This part grips a fixed drum when body weight pinches it, and so stops a prosthetic knee from bending. Datum: the drum's axis, x forward, z up.

- Drum: 17.96 mm, with a slit bronze lining of 19.94 mm outside to be bonded into your part.
- Room: 15.6 mm wide, ending in a wall at x = 22.7 with corners of radius 4.1.
- Above, a crowned steel foot presses at x = 17, with its lowest line at z = 18.2, on a bonded sliding pad 0.4 mm thick.
- Below, a flat hard pad supports it at x = 17, z = −10.3.
- An opening spring, 10.5 mm across and 13.3 mm long, acts at x = 17 on a 1 mm seat. An M5 × 0.5 screw adjusts it from below.

Standing puts 1.8 kN on the foot. A stumble puts 8 kN there, 12 kN on the lower pad and 70 N m on the drum. Unloaded, it must run free. It works dry. 1,000 a year.

It has to bend like a spring and still carry a stumble, so it is 420 stainless, milled, slit, hardened to 42 HRC and ground. I estimate 585 MPa of tension in a stumble against a yield of about 1,100, to be confirmed by test.

The bore is 20 mm for the lining, and a 3.2 mm slit in front lets it close. Behind the drum the wall is only 2.8 mm, and flexes there.

The upper jaw is 5.5 mm thick, with its top at z = 17.8 to leave 0.4 mm for the sliding pad. The heel is 6.9 mm thick to hold the M5 thread. Its underside is crowned to a radius of 50 mm, so it rocks on the pad without digging in an edge. The mouth between them is 15.7 mm high: spring, seat and 1.4 mm for adjustment.

At 15 mm wide it floats with 0.3 mm each side. Chamfers of 3 mm on the front corners clear the room's radii.

The part in FreeCAD (millimetres):

```python
"""Brake ring."""

import math
import FreeCAD as App
import Part
from FreeCAD import Vector

LEAD = 0.3  # lead-in chamfer
CEILING = 21.8
FOOT_T = 3.2
ANVIL_PROUD = 0.4
ANVIL_Z = CEILING - FOOT_T - ANVIL_PROUD
CHIN_TOP = -11.8
PAD_T = 1.5
RING_HALF = 7.5
RING_R = 12.8
RING_SLIT = 3.2
LINER_D = 20
JAW_X = 17  # jaw, heel and spring stand in one line; on this lever the dry lining, at a friction of 0.15 to 0.35, doesn't slip
JAW_PAD_T = 0.4
JAW_TOP, JAW_UNDER, JAW_TIP, JAW_EDGE_R, JAW_CORNER = ANVIL_Z - JAW_PAD_T, 12.3, 21.8, 0.5, 3
HEEL_TOP, HEEL_Z, HEEL_TIP, HEEL_R = -3.4, CHIN_TOP + PAD_T, 21, 50  # the heel is crowned, and rocks on the pad
MOUTH_X, MOUTH_R = 11.4, 1.6  # the room for the spring
RING_OUTLINE = [(0, 0, RING_R), (12.6, -22.15, -12), (JAW_X, HEEL_Z + HEEL_R, HEEL_R), (HEEL_TIP, HEEL_Z + 0.15, 0), (HEEL_TIP - JAW_EDGE_R, HEEL_TOP - JAW_EDGE_R, JAW_EDGE_R),
                (MOUTH_X + MOUTH_R, HEEL_TOP + MOUTH_R, -MOUTH_R), (MOUTH_X, RING_SLIT, 0), (MOUTH_X + MOUTH_R / 3, JAW_UNDER - MOUTH_R, -MOUTH_R),
                (JAW_TIP - JAW_EDGE_R, JAW_UNDER + JAW_EDGE_R, JAW_EDGE_R), (JAW_TIP - 2, JAW_TOP - 2, 2), (13, JAW_TOP - 14, 14)]
ADJUSTER_D = 5
SIDES = (-1, 1)


def belt(circles, y):
    """A face at y whose outline runs anticlockwise round circles (x, z, r) as a belt would; r < 0 is a hollow, r = 0 a corner."""
    def rim(circle, angle):
        u, v, r = circle
        return Vector(u + r * math.cos(angle), y, v + r * math.sin(angle))

    runs, edges = [], []
    following = circles[1:] + circles[:1]
    for start, end in zip(circles, following):
        (u0, v0, r0), (u1, v1, r1) = start, end
        out = math.atan2(v1 - v0, u1 - u0) - math.acos((r0 - r1) / math.hypot(u1 - u0, v1 - v0))
        runs.append((rim(start, out), rim(end, out), out))
    for (a, b, out), (c, _, next_out), circle in zip(runs, runs[1:] + runs[:1], following):
        edges.append(Part.LineSegment(a, b).toShape())
        if circle[2]:
            way = 1 if circle[2] > 0 else -1
            turn = way * ((way * (next_out - out)) % (2 * math.pi))
            edges.append(Part.Arc(b, rim(circle, out + turn / 2), c).toShape())
    return Part.Face(Part.Wire(edges))


def across(shape, way=1):
    """Turns a shape about the x axis, so that its z points along y, or against it."""
    return shape.rotated(Vector(0, 0, 0), Vector(1, 0, 0), -90 * way)


clamp = belt(RING_OUTLINE, -RING_HALF).extrude(Vector(0, 2 * RING_HALF, 0))
clamp = clamp.cut(across(Part.makeCylinder(LINER_D / 2, 2 * RING_HALF + 2, Vector(0, 0, -RING_HALF - 1))))
clamp = clamp.cut(Part.makeBox(RING_R, 2 * RING_HALF + 2, RING_SLIT, Vector(0, -RING_HALF - 1, -RING_SLIT / 2)))
for s in SIDES:
    clamp = clamp.cut(across(Part.makeCone(LINER_D / 2, LINER_D / 2 + LEAD, LEAD, Vector(0, 0, RING_HALF - LEAD)), s))
for s in SIDES:
    corner = Part.makePolygon([Vector(JAW_TIP + dx, s * RING_HALF + dy, -CEILING) for dx, dy in
                               [(JAW_CORNER, 0), (0, JAW_CORNER), (-JAW_CORNER, 0), (0, -JAW_CORNER), (JAW_CORNER, 0)]])
    clamp = clamp.cut(Part.Face(corner).extrude(Vector(0, 0, 2 * CEILING)))
clamp = clamp.cut(Part.makeCylinder(ADJUSTER_D / 2, -CHIN_TOP, Vector(JAW_X, 0, CHIN_TOP)))

result = clamp.removeSplitter()
Part.show(result)
```
